Front body shell of a 9.8 kg drone; 40 a year. x runs aft from the wing's leading edge, y to starboard, z up from the ground, in mm.
- Middle shell: bonded at x 80, 228 wide, with an 8 mm spigot.
- Cruise motor housing: ø60, axis z 107, entered from behind. Its ø84 flange, cut to 63 high by two flats, bears at x -249 on four M3 (y ±35, z 107 ±12). Leads need a 15 wide way above it. Pull 35 N, torque 1.2 N m.
- Battery tray: underside z 54, M3 at x -170 and -70, y ±76; 107 N at 4 g.
- Lid: x -230 to -27, 180 wide, with four ø10 magnets.
- Bulkhead: front face x 5.
- Wing: bed at z 180 from x 0; its feet pass at y ±70 from x 31 and stand on plywood doublers glued under the bed. Their M5 bolts at x 40 are turned from below.
- Starboard side: controller 56 × 30 (x -163, z 107, M3 66 apart); power socket 36 × 16 (x -42, z 135, M3 47 apart).
- Landing pads: y ±70, top at z 8.

Many mounts meet in one curved shell, and forty a year don't pay for a mould. I sinter it from PA12 and paint it, so posts, ledges and frames cost no extra pieces.

The wall is 1.2 mm. Frames 1.5 mm thick and 8 mm deep stiffen it at x -120 and against the bulkhead, and a rib runs along each side of the lid's opening, where hands lean.

Ahead of x -249 the nose is solid round the motor's bore, for 43 mm to each side of the axis. The motor's pull draws its flange against this block, so the four screws carry its torque but not its pull. The leads' slot runs out through the front, which lets the motor go in already wired.

Two cross webs with ø9 posts carry the battery tray. They are open in the middle for air and water. Each of the two frames has an opening 10 mm wide and 3 mm high, right on the skin, in the middle of the belly. Without it, the one at x -120 would hold back up to 7 mm of water from the drains at x 40, and the rear one up to 15 mm, because the bulkhead glued against it opens only at z 27. The frames' inner edges stay whole, and the rear opening passes under the bulkhead's foot at z 15, where it must be kept free of glue. The lid rests on a 5 mm ledge, and a scoop at its starboard edge lets a finger get under it. The side wall thickens to 8 mm at the screws of controller and socket, enough for heat-set inserts.

CAD program (CadQuery, mm):

```python
"""Pod nose."""

import math
import cadquery as cq

SIDES = (-1, 1)  # port, starboard
INSERT_M3 = 4
POD_Z, POD_NOSE, POD_HALF, POD_EDGE = 107, -266, 114, 30
POD_BACK = ((46, 35), (245, 9), (1100, -5), (5400, -12))
POD_BELLY = ((46, 32), (320, 8), (1450, -7.5), (3500, -15))
POD_WALL, POD_PLAY, LIP, FRAME, FRAME_DEPTH = 1.2, 0.15, 8, 1.5, 8
NOSE_FRAME = -120
FRAME_DRAIN = (10, 3)  # width and height of the opening on the belly's skin that lets water past a frame
POD_JOINTS = (80, 438)  # three bonded prints that fit the printer
LEDGE_INSET = 2 * POD_WALL + POD_PLAY
NOSE_HATCH = (-230, -27, 90, 10)
HATCH_GAP, LEDGE, MAGNET_H, MAGNET_IN, MAGNET_PLAY = 0.6, 5, 3, (22, 10), 0.3  # ledges and disc magnets
SCOOP, SCOOP_AHEAD, STRINGER_OUT = (20, 6, 17), 44, 5  # width, reach under the hatch, depth; a finger peels the hatch off from its starboard rear corner
SEAT_ROUND = (14, 185.2)  # radius and centre height of the back where it rolls down to the wing
DECK, SEAT_PLAY = 2, 0.2  # the wing seat, whose opening locates the wing by its saddles
SKID_X, SKID_Y, SKID = (-15, 165), 70, (28, 8)  # foam pads that take the landing
BULKHEAD_X = (5, 148)
AIR_WAY = (150, 27, 60)
WING_BOLT_X, WING_BOLT_Y, DRIVER_HOLE = (40, 138), 70, 10
WING_BOLTS = [(x, side * WING_BOLT_Y) for x in WING_BOLT_X for side in SIDES]
BATTERY_TRAY, BATTERY_POSTS = (-211, 1, 82, 54), [(x, y) for x in (-170, -70) for y in (-76, 76)]  # from, to, half width, underside
CHORD = 208
WING_Z = 180
WING_FLAT = 172
WING_DROOP = (CHORD, -3.5)
SADDLE_X = (31, 144)
SADDLE_T = 10
CRUISE_X = -285
CAGE_D = 60
CAGE_FRONT = 3
CAGE_LENGTH = 39
FLANGE_D = 84
FLANGE_BOLTS = [(x, y) for x in (-35, 35) for y in (-12, 12)]
LEAD_SLOT = (-4.5, 15, 6)
LEAD_COVER = (-232, 27, 43)  # its rear end, and heights over the axis: the leads' slot runs on to the cage's rear and through the nose, so that the drive goes in wired
QS8 = (16, 36, 44)
ARMING_AT = (-42, 135)
ARMING_SCREWS = 47
CRUISE_ESC = ((-163, POD_Z), (56, 30, 17))
CRUISE_ESC_SCREWS = 66
PANEL_PAD = 8


def sin(degrees):
    return math.sin(math.radians(degrees))


def cos(degrees):
    return math.cos(math.radians(degrees))


def both(half, middle=0):
    return middle - half, middle + half


def block(x, y, z):
    """A box between two values on each axis."""
    size = [abs(b - a) for a, b in (x, y, z)]
    return cq.Workplane("XY").box(*size, centered=False).translate((min(x), min(y), min(z)))


def posts(places, diameter, z):
    """Upright bosses, or holes, between two heights."""
    return cq.Workplane("XY", origin=(0, 0, z[0])).pushPoints(places).circle(diameter / 2).extrude(z[1] - z[0])


def spanwise(places, diameter, y):
    """Collars, or bores, along y through the points (x, z)."""
    return cq.Workplane("XZ", origin=(0, y[1], 0)).pushPoints(places).circle(diameter / 2).extrude(y[1] - y[0])


def lengthwise(places, diameter, x):
    """Bosses, or bores, along x through the points (y, z)."""
    return cq.Workplane("YZ", origin=(x[0], 0, 0)).pushPoints(places).circle(diameter / 2).extrude(x[1] - x[0])


class Side:
    """The back (1) or belly (-1) of an aerofoil: tangent arcs that start upright at its nose."""

    def __init__(self, x, z, table, way):
        self.way, self.arcs, slope = way, [], 90
        for radius, end in table:
            cx, cz = x + radius * sin(slope), z - way * radius * cos(slope)
            self.arcs.append((cx, cz, radius, slope, end))
            x, z, slope = cx - radius * sin(end), cz + way * radius * cos(end), end

    def height(self, x, inset=0):
        cx, cz, radius, _, _ = next(a for a in self.arcs if x <= a[0] - (a[2] - inset) * sin(a[4]))
        return cz + self.way * math.sqrt((radius - inset) ** 2 - (x - cx) ** 2)

    def points(self, end, inset=0):
        """The start, middle and end of each arc as far as x = end, so far under the skin."""
        arcs = []
        for cx, cz, radius, start, stop in self.arcs:
            r = radius - inset
            stop = max(stop, math.degrees(math.asin(max(-1, (cx - end) / r))))
            arcs.append([(cx - r * sin(slope), cz + self.way * r * cos(slope)) for slope in (start, (start + stop) / 2, stop)])
            if arcs[-1][-1][0] > end - 1e-6:
                break
        return arcs


POD_SIDES = {-1: Side(POD_NOSE, POD_Z, POD_BELLY, -1), 1: Side(POD_NOSE, POD_Z, POD_BACK, 1)}


def pod_z(x, way, inset=0):
    return POD_SIDES[way].height(x, inset)


def pod_body(inset):
    """The pod from the nose to just past its rear joint, so far under the skin."""
    end = POD_JOINTS[1] + 2 * LIP
    belly, back = [side.points(end, inset) for side in POD_SIDES.values()]
    half = POD_HALF - inset
    profile = cq.Workplane("XZ", origin=(0, half, 0)).moveTo(*belly[0][0])
    for _, middle, stop in belly:
        profile = profile.threePointArc(middle, stop)
    profile = profile.lineTo(*back[-1][2])
    for start, middle, _ in reversed(back):
        profile = profile.threePointArc(middle, start)
    return profile.close().extrude(2 * half).edges("%CIRCLE").fillet(POD_EDGE - inset)


def slab(x0, x1, z=(0, 250)):
    return block((x0, x1), (-200, 200), z)


def hatch_prism(hatch, grow):
    x0, x1, half, _ = hatch
    return (
        cq.Workplane("XY", origin=((x0 + x1) / 2, 0, POD_Z + 9))
        .rect(x1 - x0 + 2 * grow, 2 * (half + grow))
        .extrude(POD_Z)
        .edges("|Z")
        .fillet(2 + abs(grow))
    )


def magnet_seats(hatch):
    """Where a hatch's magnets meet those of the pod, and their diameter."""
    x0, x1, half, d = hatch
    return [(x, side * (half - MAGNET_IN[1]), round(pod_z(x, 1) - 3.5 - d / 2, 1), d) for x in (x0 + MAGNET_IN[0], x1 - MAGNET_IN[0]) for side in SIDES]


def scoop(hatch, wall=0):
    """The finger's room beside and under a hatch that magnets hold, with so much wall round it."""
    (width, reach, depth), x = SCOOP, hatch[1] - SCOOP_AHEAD
    y, z = hatch[2] - reach - wall, pod_z(x, 1) - depth - wall
    return block(both(width / 2 + wall, x), (y, y + POD_HALF), (z, z + POD_Z))


def leave_ledge(room, hatch):
    """Takes a hatch's ledge, magnet lugs and scoop out of the room."""
    room = room.cut(hatch_prism(hatch, 3).cut(pod_body(LEDGE_INSET)))
    for x, y, z, d in magnet_seats(hatch):
        room = room.cut(posts([(x, y)], d + 8, (z - MAGNET_H - 1.2, 250)))
    return room.cut(scoop(hatch, POD_WALL + 0.2))


def open_hatch(nose, hatch):
    seats = magnet_seats(hatch)
    opening = hatch_prism(hatch, -LEDGE).cut(scoop(hatch, POD_WALL))
    for x, y, _, d in seats:
        opening = opening.cut(posts([(x, y)], d + 7, (0, 250)))
    nose = nose.cut(opening).cut(hatch_prism(hatch, HATCH_GAP).cut(pod_body(POD_WALL + POD_PLAY)))
    for x, y, z, d in seats:
        nose = nose.cut(posts([(x, y)], d + 3.8, (z, 250)))
        nose = nose.cut(posts([(x, y)], d + MAGNET_PLAY, (z - MAGNET_H, z)))
    return nose.cut(scoop(hatch))


def leave_frames(room, core, *stations):
    """Frames under the skin, each open for water in the middle of the belly."""
    width, height = FRAME_DRAIN
    for x in stations:
        drain = block((x - 1, x + FRAME + 1), both(width / 2), (0, pod_z(x, -1, POD_WALL) + height))
        room = room.cut(slab(x, x + FRAME).cut(drain).cut(core))
    return room


def leave_stringers(room, core, hatch, x0, x1):
    """A rib under the skin along each side of a hatch, where a hand leans"""
    for side in SIDES:
        y = side * (hatch[2] + STRINGER_OUT + FRAME / 2)
        room = room.cut(block((x0, x1), both(FRAME / 2, y), (POD_Z, 2 * POD_Z)).cut(core))
    return room


def leave_tray_feet(room, tray, places):
    """Two cross webs, open in the middle for air and water, with a post at each screw of the tray."""
    for x in sorted({x for x, _ in places}):
        for side in SIDES:
            room = room.cut(block(both(FRAME / 2, x), (side * tray[2] / 2, side * POD_HALF), (0, tray[3])))
    return room.cut(posts(places, 9, (0, tray[3])))


def seat_notch(grow=0):
    """The wing's bed, cut out of the pod's back."""
    radius, centre = SEAT_ROUND
    front, rear, crest = -0.5 - grow, CHORD + 0.6 + grow, (-0.5 - radius, centre + radius - grow)
    middle = (crest[0] + (radius - grow) * cos(45), centre + (radius - grow) * sin(45))
    return (
        cq.Workplane("XZ", origin=(0, POD_HALF + 5, 0))
        .moveTo(front, centre)
        .lineTo(front, WING_Z - grow)
        .lineTo(WING_FLAT - grow / 10, WING_Z - grow)
        .lineTo(rear, WING_Z + WING_DROOP[1] - 0.4 - grow)
        .lineTo(rear, 250)
        .lineTo(crest[0], 250)
        .lineTo(*crest)
        .threePointArc(middle, (front, centre))
        .close()
        .extrude(2 * (POD_HALF + 5))
    )


def seat_opening():
    """The saddles' feet drop into the opening and stand on the doublers."""
    low, top = [(SADDLE_X[1] - SADDLE_X[0] + 2 * grow, 2 * (WING_BOLT_Y + grow) + SADDLE_T) for grow in (SEAT_PLAY, SEAT_PLAY + DECK)]
    return (
        cq.Workplane("XY", origin=(sum(SADDLE_X) / 2, 0, WING_Z - 1.5 * DECK))
        .rect(*low)
        .workplane(offset=DECK)
        .rect(*low)
        .workplane(offset=DECK)
        .rect(*top)
        .loft(ruled=True)
    )


FIREWALL_X = CRUISE_X + CAGE_LENGTH - CAGE_FRONT  # the cage's flange bears on it from inside
PANELS = ((CRUISE_ESC[0], CRUISE_ESC[1][:2], CRUISE_ESC_SCREWS), (ARMING_AT, QS8[1::-1], ARMING_SCREWS))  # units in the starboard side: place, size, screws
PANEL_SCREWS = [(x + way * pitch / 2, z) for (x, z), _, pitch in PANELS for way in SIDES]

core = pod_body(FRAME_DEPTH)

room = pod_body(POD_WALL).cut(seat_notch(DECK))
room = leave_ledge(room, NOSE_HATCH)
room = leave_frames(room, core, NOSE_FRAME, BULKHEAD_X[0] - FRAME)
room = leave_stringers(room, core, NOSE_HATCH, POD_NOSE, BULKHEAD_X[0] - FRAME)
room = leave_tray_feet(room, BATTERY_TRAY, BATTERY_POSTS)
room = room.cut(block((POD_NOSE - 1, FIREWALL_X), both(FLANGE_D / 2 + 1), (0, 250)))
for (x, z), (long, high), _ in PANELS:
    room = room.cut(block(both(long / 2 + 3, x), (POD_HALF - PANEL_PAD / 2, POD_HALF), both(high / 2 + 3, z)))
room = room.cut(spanwise(PANEL_SCREWS, 9, (POD_HALF - PANEL_PAD, POD_HALF)))

nose = pod_body(0)
for side in SIDES:
    nose = nose.union(block(SKID_X, both(SKID[0] / 2, side * SKID_Y), (SKID[1], 16)))
nose = nose.intersect(slab(POD_NOSE - 1, POD_JOINTS[0])).cut(seat_notch()).cut(room)
nose = open_hatch(nose, NOSE_HATCH)
nose = nose.cut(seat_opening())
nose = nose.cut(posts(WING_BOLTS, DRIVER_HOLE, (0, AIR_WAY[1])))  # for the key to the wing bolts, and as drains
nose = nose.cut(lengthwise([(0, POD_Z)], CAGE_D + 0.4, (POD_NOSE - 1, FIREWALL_X + 1)))
nose = nose.cut(lengthwise([(y, POD_Z + z) for y, z in FLANGE_BOLTS], INSERT_M3, (FIREWALL_X - 7, FIREWALL_X)))
nose = nose.cut(block((POD_NOSE - 1, LEAD_COVER[0]), both(LEAD_SLOT[1] / 2 + 0.1), (POD_Z, POD_Z + LEAD_COVER[2] + 0.2)))
for (x, z), (long, high), _ in PANELS:
    nose = nose.cut(block(both(long / 2 + 0.3, x), both(PANEL_PAD + 1, POD_HALF), both(high / 2 + 0.3, z)))
nose = nose.cut(spanwise(PANEL_SCREWS, INSERT_M3, (POD_HALF - 6.5, POD_HALF)))
nose = nose.cut(posts(BATTERY_POSTS, INSERT_M3, (BATTERY_TRAY[3] - 7, BATTERY_TRAY[3])))

result = nose
```
